This is the head shell of a tabletop teaching robot. Pupils turn it by hand, 60° each way, and it must not pull off.

Datum: the neck's axis, at the flat shoulder on which the head rests. The shoulder is 15.5 mm across. Above it rises a journal 9.7 mm in diameter and 13 mm long, with an O-ring 10.3 mm up that needs a 10 mm bore to brake the head. At the journal's foot a stop, 60° wide, 6.6 mm in radius and 4 mm high, points rearward. A groove 6.6 mm up, open over the rear half, has its floor at 3.2 mm radius and takes the tip of a 2 × 6 mm screw.

A separate face band, 29 mm wide and 1.6 mm thick, is glued over brow, face and chin. It carries two 8 mm lamps, 23 mm apart and 19 mm up. Their wires come up through the neck. Yearly need: 300.

Everything that turns is in one boss inside the shell. Its 10 mm bore runs on the journal with 0.3 mm of play and squeezes the O-ring. A track round the stop is open over 180°: the stop's own 60° plus 60° each way.

The screw goes in from the back, 6.6 mm up. Its head bears 9.4 mm behind the axis, so the tip ends at 3.4 mm radius, 0.2 mm clear of the groove's floor. It keeps the head on without clamping it.

The front is open over 26 mm, which gives room to fit lamps and wires. A recess 29.4 mm wide leaves a 1.7 mm ledge on each side for gluing the band.

The shell is 42 mm wide and 38 high with 1.8 mm walls, printed in ABS filament. It lies on its side, so the thin pointed ears are in the plane of the layers and do not split off easily.

The part in CadQuery (millimetres):

```python
"""Head, from its middle on the neck's axis, 19 mm above the neck's shoulder. The face is at -x, and z is up."""

import cadquery as cq
import math

PILOT = 1.6
SCREW_WELL = 5.2
PLAY = 0.2
LEAD_IN = 0.4
SLIDE = 0.3
NECK_D = 15.5
JOURNAL_D = 10
JOURNAL_L = 13
STOP_R, STOP_H, STOP_ARC, NECK_RANGE = 6.6, 4, 60, 60  # a sector on the journal stops the head each way
KEEP_Z, KEEP_X, KEEP_BOSS = 6.6, 9.4, 8  # a screw in the back of the head runs in a groove of the journal and keeps the head on
HEAD_W, HEAD_H, HEAD_FACE, HEAD_BACK, HEAD_R, CROWN_R, HEAD_EDGE = 42, 38, -15.5, 11, 6.5, 10, 6
HEAD_ROOM, HEAD_WALL = 26, 1.8
BAND_W, BAND_T, BAND_X = 29, 1.6, -7
EYE_D = 8
EYE_L = 10
EYE_Y = 11.5
EYE_OUT = 2.5
EAR_D, EAR_T, EAR_AT, EAR_TIP, EAR_BLADE = 18.5, 1.5, (1.5, -1), (12, 21), (-2.6, 0.9)
SIDES = {-1: "left", 1: "right"}


def block(x, y, z):
    """A box between two values on each axis."""
    return (
        cq.Workplane("XY")
        .box(abs(x[1] - x[0]), abs(y[1] - y[0]), abs(z[1] - z[0]))
        .translate((sum(x) / 2, sum(y) / 2, sum(z) / 2))
    )


def rods(places, diameter, x0, x1):
    """Round bosses or holes along x, at places (y, z)."""
    return cq.Workplane("YZ", origin=(x0, 0, 0)).pushPoints(places).circle(diameter / 2).extrude(x1 - x0)


def column(radius, height):
    """A cylinder on the neck's axis, up from the bottom of the head."""
    return cq.Workplane("XY", origin=(0, 0, -HEAD_H / 2)).circle(radius).extrude(height)


def across(width):
    return -width / 2, width / 2


def stop_section(more=0, turn=0):
    """The neck's stop; with more and turn, its track in the head."""
    half, radius = math.radians(STOP_ARC / 2 + turn), STOP_R + more
    x, y = radius * math.cos(half), radius * math.sin(half)
    return (
        cq.Workplane("XY", origin=(0, 0, -HEAD_H / 2))
        .lineTo(x, -y)
        .threePointArc((radius, 0), (x, y))
        .close()
    )


def head_section(width, inset=0):
    """The side view of the head, extruded to a width about the middle."""
    high, back = HEAD_H / 2, HEAD_BACK
    brow, chin = (HEAD_FACE + 2.5, high), (HEAD_FACE + 0.8, -high)
    outline = (
        cq.Workplane("XZ", origin=(0, width / 2, 0))
        .moveTo(*brow)
        .lineTo(back, high)
        .lineTo(back, -high)
        .lineTo(*chin)
        .threePointArc((HEAD_FACE, -5), brow)
        .close()
    )
    side = cq.Face.makeFromWires(outline.val())
    for (x, z), radius in ((brow, HEAD_R), (chin, HEAD_R + 1), ((back, -high), HEAD_R), ((back, high), CROWN_R)):
        corner = min(side.Vertices(), key=lambda v: math.hypot(v.X - x, v.Z - z))
        side = side.fillet2D(radius, [corner])
    wire = side.outerWire()
    if inset:
        wire = wire.offset2D(-inset)[0]
    return cq.Workplane("XZ", origin=(0, width / 2, 0)).add(wire).toPending().extrude(width)


def band_zone(width, x, thick):
    """The skin of brow, face and chin."""
    skin = block((HEAD_FACE - 1, x), across(width), across(HEAD_H + 2))
    return skin.cut(head_section(2 * width, thick))


def ear():
    """The left disc and its point."""
    blade = (
        cq.Workplane("XZ")
        .workplane(offset=HEAD_W / 2 + EAR_BLADE[0])
        .polyline([
            (EAR_AT[0] - 6, EAR_AT[1] + 4),
            (EAR_AT[0] + 8.5, EAR_AT[1] - 4),
            (EAR_TIP[0] + 2, EAR_TIP[1]),
            (EAR_TIP[0] - 2, EAR_TIP[1]),
        ])
        .close()
        .extrude(EAR_BLADE[1] - EAR_BLADE[0])
        .edges("|Y")
        .fillet(1.5)
        .faces("|Y")
        .edges()
        .fillet(1)
    )
    disc = (
        cq.Workplane("XZ")
        .workplane(offset=HEAD_W / 2 - HEAD_EDGE)
        .center(*EAR_AT)
        .circle(EAR_D / 2)
        .extrude(HEAD_EDGE + EAR_T)
    )
    return blade.union(disc).edges("<Y").fillet(1)


left_ear = ear()
head = (
    head_section(HEAD_W)
    .faces("|Y")
    .edges()
    .fillet(HEAD_EDGE)
    .union(left_ear)
    .union(left_ear.mirror("XZ"))
    .union(column(NECK_D / 2, HEAD_WALL))  # pad that turns on the neck
)

keep = [(0, KEEP_Z - HEAD_H / 2)]
room = (
    head_section(HEAD_W - 2 * HEAD_WALL, HEAD_WALL)
    .faces("|Y")
    .edges()
    .fillet(HEAD_EDGE - HEAD_WALL)
    # boss round the neck's journal and its stop
    .cut(column(JOURNAL_D / 2 + HEAD_WALL, JOURNAL_L))
    .cut(column(STOP_R + HEAD_WALL, STOP_H + HEAD_WALL))
    .cut(rods(keep, KEEP_BOSS, 0, HEAD_BACK))
    .cut(band_zone(BAND_W + 2 * HEAD_WALL, BAND_X + HEAD_WALL, BAND_T + HEAD_WALL))  # ledge under the band
)

lead_in = cq.Solid.makeCone(
    JOURNAL_D / 2 + LEAD_IN, JOURNAL_D / 2 - LEAD_IN, 2 * LEAD_IN, cq.Vector(0, 0, -HEAD_H / 2)
)
eyes = [(s * EYE_Y, 0) for s in SIDES]
head = (
    head.cut(room)
    .cut(rods(keep, PILOT, 0, HEAD_BACK))
    .cut(rods(keep, SCREW_WELL, KEEP_X, HEAD_BACK))
    .cut(block((HEAD_FACE - 1, BAND_X + 0.1), across(HEAD_ROOM), across(2 * HEAD_H)))
    .cut(band_zone(BAND_W + 2 * PLAY, BAND_X + 0.1, BAND_T + 0.05))
    .cut(rods(eyes, EYE_D + 2 * PLAY, HEAD_FACE - 1, HEAD_FACE - EYE_OUT + EYE_L + 1))
    .cut(column(JOURNAL_D / 2, JOURNAL_L))
    .cut(cq.Workplane(obj=lead_in))
    .cut(stop_section(SLIDE, NECK_RANGE).extrude(STOP_H + LEAD_IN))
)

result = head
```
